Four hangers under a lifting mast's steel head plate carry one axle with two chain pulleys on it, so 600 hangers a year. Their mid-planes lie 24 and 74 mm either side of the centreline, with a pulley between each pair.

The axle is 25 mm thick and lies 75 mm below the head plate. Each pulley loads it downward with 13.7 kN, shared by its two hangers. Pulley and spacers need 35 mm between the hangers' faces.

Between the inner pair runs a cable pulley, 123 mm across. Two 8 mm spring pins, parallel to the axle, keep its cables in their grooves: 52 mm to the front and rear of the axle and 44 mm above it. The inner hangers hold them, and they must be driven in from one side after welding. At the mast's lowest position the fixed frame is 125 mm below the axle.

Each hanger carries 6.85 kN in plain tension, so a flat plate welded by its top edge is enough. Mid-planes 50 mm apart and 35 mm of clear width fix the thickness at 15 mm. S355 matches the head plate and welds to it without trouble.

Stress decides little here. Under the axle 19 mm of metal is left, which shears at 6,850 / (2 × 19 × 15) = 12 MPa, and the axle presses on the hole with 18 MPa. The outline follows the pins instead. The plate is 132 mm wide at the top, which leaves 10 mm of metal outside each pin hole, and it tapers to a rounded foot below the axle.

All four are alike. The outer ones need the 8 mm holes too, because the pins are driven through one of them on their way to the inner pair.

The axle hole is 25.25 mm. All four are drilled in line after welding, so weld distortion can't bind the axle. The pin holes are drilled in line then too, as a spring pin has no play in its hole to make up for plates that have shifted.

CAD program (build123d, mm):

```python
"""Pulley lug."""

import math
from functools import cache
from build123d import *

FAR = (0, 1, 0)
SIDES = (-1, 1)  # to the rear and to the front of the axle
HEAD_Z = 1970
PULLEY_Z = 1895
PULLEY_AXLE = 25
LUG_T = 15
KEEPER_D = 8
KEEPER_R = 68
KEEPER_TURN = 50


def at_y(points, y, x=0, z=0):
    return [(x + u, y, z + v) for u, v in points]


def boss(points, way, d, length, mode=Mode.ADD):
    with Locations(*[Plane(p, z_dir=way) for p in points]):
        Cylinder(d / 2, length, align=(Align.CENTER, Align.CENTER, Align.MIN), mode=mode)


def drill(points, way, d, depth):
    boss(points, way, d, depth, Mode.SUBTRACT)


def outline(points, plane=Plane.XY):
    """A polygon; a third number rounds that corner."""
    with BuildSketch(plane) as sketch:
        Polygon(*[p[:2] for p in points], align=None)
        for x, y, r in (p for p in points if len(p) > 2):
            fillet(sketch.vertices().sort_by_distance((x, y, 0))[0], r)
    return sketch.sketch


def mirrored(side, k=1):
    """A whole outline from one side of it; k is the coordinate that changes its sign."""
    return side + [tuple(-c if i == k else c for i, c in enumerate(p)) for p in side[::-1]]


KEEPERS = [(s * KEEPER_R * math.sin(math.radians(KEEPER_TURN)), KEEPER_R * math.cos(math.radians(KEEPER_TURN))) for s in SIDES]


@cache
def make_pulley_lug():
    """The keeper pins are driven through an outer lug into the two inner ones."""
    with BuildPart() as part:
        extrude(outline(mirrored([(66, HEAD_Z - PULLEY_Z), (66, 30, 20), (32, -32, 25)], 0), Plane.XZ), LUG_T / 2, both=True)
        drill([(0, -LUG_T / 2, 0)], FAR, PULLEY_AXLE + 0.25, LUG_T)
        drill(at_y(KEEPERS, -LUG_T / 2), FAR, KEEPER_D, LUG_T)
    return part.part


result = make_pulley_lug()
```
